Once a coil lies in its stator slot, the slot's mouth must be shut so that no wire touches the tooth tips or escapes towards the rotor.

Radii are from the motor's axis.

- Tooth tips: their outer faces, which look into the slot, are at 21.75 mm, with a 2 mm gap between the tips. Nothing may stand inwards of that radius.
- The slot is already lined with insulation whose legs start at 21.8 mm. Between the legs it is 3.3 mm wide at 21.75 mm and 4.7 mm wide at 25.75 mm, with straight sides.
- The two insulations must lap by at least 3 mm on each side.
- The stack is 80 mm long; the lining stands out 3 mm at each end.
- 400 V between phases, class F (155 °C), resin-impregnated later.
- The part is pushed in lengthwise together with the coil. 180,000 are needed a year.

A flat strip would close the mouth but leave only its thin edges against the lining. I use a channel instead. Its back lies behind the tooth tips, and its legs run outwards inside the lining's legs to a radius of 25.75 mm. After the bend, just over 3 mm of straight leg laps the lining on each side.

The channel is of DMD, an all-polyester laminate for class F, 0.35 mm thick. It must be stiff enough to be pushed in over its whole length. Between its bends the back is flat for only 2.05 mm, which barely spans the 2 mm gap. But the channel is 3.5 mm wide across the bends, and the slot narrows towards the rotor, so it can't slip out between the tips. The legs splay with the slot, which keeps them flat on the lining. The inner bends have a radius of 0.4 mm, so the laminate isn't creased.

The section is the same all along, so it is bought as formed channel and cut to 86 mm. It then ends flush with the lining, 3 mm outside the stack at both ends.

The model, in CadQuery:

```python
"""Slot wedge. Of DMD like the liner, whose legs it laps by over 3 mm."""

import math
import cadquery as cq

SHEETS = 160
SHEET_T = 0.5
STACK_L = SHEETS * SHEET_T
SLOTS = 18
TOOTH_W = 3.8
SLOT_TOP = 21.75
SLOT_FLOOR = 30.5
LINER_T, LINER_CUFF = 0.25, 3
WEDGE_T, WEDGE_LAP, WEDGE_BEND = 0.35, 4, 0.4  # a channel that caps the coil inside the liner's legs


def lean(height, angle):
    return height * math.tan(math.radians(angle))


SLOT_LEAN = 180 / SLOTS


def slot_half(x, inset=0):
    """Half a slot's width at x, between teeth with parallel sides."""
    return lean(x, SLOT_LEAN) - (TOOTH_W / 2 + inset) / math.cos(math.radians(SLOT_LEAN))


def both_sides(half):
    """A whole outline from its half on +y."""
    return [(x, -y) for x, y in half] + half[::-1]


def wedge_inside(inset, end):
    """A bar that fills the slot from its top to end, with its top corners rounded."""
    top, side = SLOT_TOP + inset, LINER_T + inset
    return (
        cq.Workplane("XY")
        .workplane(offset=-LINER_CUFF)
        .polyline(both_sides([(top, slot_half(top, side)), (end, slot_half(end, side))]))
        .close()
        .extrude(STACK_L + 2 * LINER_CUFF)
        .edges("|Z and <X")
        .fillet(WEDGE_BEND + WEDGE_T - inset)
    )


wedge = wedge_inside(0, SLOT_TOP + WEDGE_LAP).cut(wedge_inside(WEDGE_T, SLOT_FLOOR))

result = wedge
```
